Between a servo's rear cover and gear deck, both 20 x 40 mm with the output axis 10 mm from the front end, this 17.8 mm high section houses motor and circuit board and spreads the motor's heat, 18 W for 2 s at stall. From the output axis at the lower face, y to the rear, it meets: a 15.4 mm motor hung from the top at y = 20; an 8 x 3 mm bearing flush with the top, loaded with 88 N, and a 6.4 mm magnet carrier under it; a 2 mm gear pin down to z = 14.8 at y = 10.4; a board 16.8 mm wide, y −8.4 to 12.1, top at z = 6.3, screwed at (±6.1, 9.8), with 7.9 mm sockets facing out both sides at y = 2.5; 1.98 mm pegs from above at (±6, −3) and below at (±7.9, 14.5); and 2 mm tie screws at (±7.8, −7.8) and (±7.8, 27.8). Yearly need: 600.

Heat decides the material: aluminium spreads what a plastic section would keep at the motor. At 600 a year, 6061 bar is milled in two set-ups and anodised, with no casting tool.

The motor gets a 15.6 mm bore, which leaves 2.2 mm of wall at its sides. The board's pocket leaves 1.5 mm. Above the board the room is milled up to z = 13.8, so a 4 mm roof remains. It holds the bearing's 3 mm seat on a 1 mm lip, whose 6.8 mm hole lets it touch the outer ring alone. The same roof takes the gear pin.

The room stops short of the board's rear edge, and the two lands left there take M1.6 threads. With the board screwed to the same piece as the bearing, sensor and magnet stay in line. A slot 7.2 mm wide joins the room to the motor's bore, and 10 mm notches let the sockets out. Four shallow grooves run round each corner.

CAD program (CadQuery, mm):

```python
"""Middle case."""

import math
import cadquery as cq

CASE_W, CASE_L, CASE_R = 20.0, 40.0, 0.6
SHAFT_SETBACK = 10.0
CASE_MID_Y = CASE_L / 2 - SHAFT_SETBACK
REAR_H = 4.4
MIDDLE_H = 17.8
DECK_Z = REAR_H + MIDDLE_H
TIE_INSET = 2.2
TIE_HOLE_D = 2.2
TIES = [(sx * (CASE_W / 2 - TIE_INSET), CASE_MID_Y + sy * (CASE_L / 2 - TIE_INSET)) for sx in (-1, 1) for sy in (-1, 1)]
FLUTE_W, FLUTE_PITCH, FLUTE_FIRST, FLUTE_COUNT = 1.0, 3.1, 4.7, 4
FLUTE_DEPTH, FLUTE_RUN, FLUTE_END_R = 0.4, 3.5, 3.0
PORT_Y, PORT_W, PORT_H = 2.5, 10.0, 5.7
PINIONS = ((0.3, 11), (0.3, 12), (0.3, 13), (0.4, 12))  # module, teeth
WHEELS = (53, 52, 51, 40)  # teeth
CENTRES = [module * (small + large) / 2 for (module, small), large in zip(PINIONS, WHEELS)]
MIDDLE_PIN_Y = CENTRES[3]
MOTOR_Y = MIDDLE_PIN_Y + CENTRES[0]
PIN_D = 2.0
MIDDLE_PIN_Z = 19.2
PIN_VENT_D = 1.6
MOTOR_BORE = 15.6
DECK_PEGS, REAR_PEGS = [(-6.0, -3.0), (6.0, -3.0)], [(-7.9, 14.5), (7.9, 14.5)]
PEG_HOLE_D = 2.0
PEG_HOLE_DEPTH = 2.0
LOWER_BEARING = (3.0, 8.0, 3.0)
SEAT_HOLE_D = 6.8
ROOM_HALF_W, ROOM_FRONT, ROOM_REAR, ROOM_CORNER, ROOM_R = 8.5, -8.5, 12.2, 4.2, 2.2
LEDGE, CHAMBER_R, CHAMBER_TOP_Z, CHAMBER_REAR, WAY_W = 0.6, 2.7, 18.2, 7.6, 7.2
BOARD_Z = 9.7
BOARD_T = 1.0
BOARD_SCREWS = [(-6.1, 9.8), (6.1, 9.8)]
BOARD_THREAD_DEPTH = 3.8
BOARD_DRILL_DEPTH = 4.6


def mirrored(half):
    """The corners of an outline that is symmetric about x = 0, from those of its right half."""
    return half + [(-x, y) for x, y in reversed(half)]


def rounded_prism(corners, height, radius):
    """A prism from z = 0 with rounded upright edges."""
    return cq.Workplane("XY").polyline(corners).close().extrude(height).edges("|Z").fillet(radius)


def round_feature(points, diameter, z, height):
    """Bosses or holes from z, upward or (negative height) downward."""
    return cq.Workplane("XY", origin=(0, 0, z)).pushPoints(points).circle(diameter / 2).extrude(height)


def board_room(height, inset=0.0, radius=ROOM_R, end=ROOM_REAR):
    """The pocket for the board, or one that far inside it."""
    side, front, rear = ROOM_HALF_W - inset, ROOM_FRONT + inset, end - inset
    corner = ROOM_CORNER - inset * (2 - math.sqrt(2))
    return rounded_prism(mirrored([(side - corner, front), (side, front + corner), (side, rear)]), height, radius)


def chamber():
    """The room over the board; it ends at the two lands that the board is screwed to."""
    return board_room(CHAMBER_TOP_Z - REAR_H, LEDGE, CHAMBER_R, CHAMBER_REAR + LEDGE)


def motor_way():
    corners = mirrored([(WAY_W / 2, 0), (WAY_W / 2, MOTOR_Y)])
    return cq.Workplane("XY").polyline(corners).close().extrude(CHAMBER_TOP_Z - REAR_H)


def corner_flutes():
    """Cutters for the round-ended flutes, one outside each corner of the case."""
    x, y = CASE_W / 2, CASE_MID_Y + CASE_L / 2
    outer = 2 * FLUTE_END_R - FLUTE_DEPTH
    flute = (
        cq.Workplane("XY")
        .moveTo(x - FLUTE_RUN, y - FLUTE_DEPTH)
        .lineTo(x - CASE_R, y - FLUTE_DEPTH)
        .tangentArcPoint((x - FLUTE_DEPTH, y - CASE_R), relative=False)
        .lineTo(x - FLUTE_DEPTH, y - FLUTE_RUN)
        .tangentArcPoint((x + outer, y - FLUTE_RUN), relative=False)
        .lineTo(x + outer, y + outer)
        .lineTo(x - FLUTE_RUN, y + outer)
        .tangentArcPoint((x - FLUTE_RUN, y - FLUTE_DEPTH), relative=False)
        .close()
        .extrude(FLUTE_W)
    )
    return flute.mirror("YZ", union=True).mirror("XZ", (0, CASE_MID_Y, 0), union=True)


def flute_heights():
    return [FLUTE_FIRST + k * FLUTE_PITCH for k in range(FLUTE_COUNT)]


ledge = BOARD_Z + BOARD_T - REAR_H
case = (
    cq.Workplane("XY")
    .box(CASE_W, CASE_L, MIDDLE_H, centered=(True, True, False))
    .translate((0, CASE_MID_Y, 0))
    .edges("|Z")
    .fillet(CASE_R)
    .cut(board_room(ledge))
    .cut(chamber())
    .cut(round_feature([(0, MOTOR_Y)], MOTOR_BORE, 0, MIDDLE_H))
)

# way to the motor, and the notches of the two sockets
case = case.cut(motor_way()).cut(
    cq.Workplane("XY", origin=(0, PORT_Y, 0)).box(CASE_W, PORT_W, PORT_H, centered=(True, True, False))
)

# lower bearing seat, middle pin, pegs, board screws and tie screws
case = (
    case.faces(">Z")
    .workplane(origin=(0, 0, MIDDLE_H))
    .cskHole(LOWER_BEARING[1], LOWER_BEARING[1] + 0.4, 90, depth=LOWER_BEARING[2])
    .cut(round_feature([(0, 0)], SEAT_HOLE_D, 0, MIDDLE_H))
    .cut(round_feature([(0, MIDDLE_PIN_Y)], PIN_D, MIDDLE_H, MIDDLE_PIN_Z - DECK_Z))
    .cut(round_feature([(0, MIDDLE_PIN_Y)], PIN_VENT_D, MIDDLE_H, CHAMBER_TOP_Z - DECK_Z))
    .cut(round_feature(DECK_PEGS, PEG_HOLE_D, MIDDLE_H, -PEG_HOLE_DEPTH))
    .cut(round_feature(REAR_PEGS, PEG_HOLE_D, 0, PEG_HOLE_DEPTH))
    .cut(round_feature(BOARD_SCREWS, 1.6, ledge, BOARD_THREAD_DEPTH))
    .cut(round_feature(BOARD_SCREWS, 1.25, ledge, BOARD_DRILL_DEPTH))
    .cut(round_feature(TIES, TIE_HOLE_D, 0, MIDDLE_H))
)

# four flutes round each corner
flutes = corner_flutes()
for z in flute_heights():
    case = case.cut(flutes.translate((0, 0, z - FLUTE_W / 2)))

result = case
```
